Design the adjustable stop that fixes where a pneumatic slide's outward stroke ends. It sits on a hardened 9.99 mm guide shaft, behind a 24 mm urethane bumper that it must back fully, and must not creep along the shaft under a steady 180 N or the 600 N or so of a hard landing. Users move it anywhere along the shaft with a hand key, working from one side only, and it must not mark the shaft. The shaft's last 16 mm are free for it when the stroke is at its longest, and a cylinder's surface runs 23 mm from the shaft axis. Each slide has two, so 2,000 a year.

A set screw would mark the shaft, so the collar clamps all round instead. It is a ring of 24 mm diameter, the same as the bumper, and 9 mm long, with a 10 mm bore and a 1.2 mm slit on one side.

An M3 screw crosses the slit 8 mm from the axis. At 2 N m it pulls with 2 / (0.2 x 0.003) = 3.3 kN. Even without counting its leverage, the two halves grip with 2 x 0.12 x 3.3 = 0.8 kN, above the 600 N of a hard landing.

The counterbore puts the screw head 3.5 mm from the slit's middle, and the thread is in the far half, so one key from one side does the job.

Free-cutting steel turns and taps quickly and holds a small, highly loaded thread better than aluminium. It is blackened, which gives only light protection, so damp air may spot it.

CAD program (build123d, mm):

```python
"""Stop collar."""

from typing import NamedTuple
from build123d import *

class Tapped(NamedTuple):
    """A tapped hole: thread, tap drill, and the depth of each at full diameter."""

    d: float
    pitch: float
    drill: float
    depth: float
    drilled: float


EDGE_BREAK = 0.3
COLLAR_D, COLLAR_BORE, COLLAR_L, COLLAR_SLIT = 24, 10, 9, 1.2
COLLAR_SCREW_X, COLLAR_SEAT = 8, 3.5  # screw from the axis, its head from the slit
COLLAR_SINK_D, COLLAR_CLEAR_D = 6, 3.4  # for ISO 4762 M3, class 12.9, tightened to 2 N m
COLLAR_HOLE = Tapped(3, 0.5, 2.5, COLLAR_D / 2, COLLAR_D / 2)

with BuildPart() as collar:
    Cylinder(COLLAR_D / 2, COLLAR_L)
    Hole(COLLAR_BORE / 2)
    chamfer(collar.edges().filter_by(GeomType.CIRCLE), EDGE_BREAK)
    # Clamp screw: counterbore and clearance before the slit, thread behind it
    for d, start, length in ((COLLAR_SINK_D, COLLAR_SEAT, COLLAR_D), (COLLAR_CLEAR_D, 0, COLLAR_D), (COLLAR_HOLE.d, 0, -COLLAR_HOLE.depth)):
        with BuildSketch(Plane.XZ.offset(start)):
            with Locations((COLLAR_SCREW_X, 0)):
                Circle(d / 2)
        extrude(amount=length, mode=Mode.SUBTRACT)
    Box(COLLAR_D, COLLAR_SLIT, COLLAR_D, align=(Align.MIN, Align.CENTER, Align.CENTER), mode=Mode.SUBTRACT)

result = collar.part
```
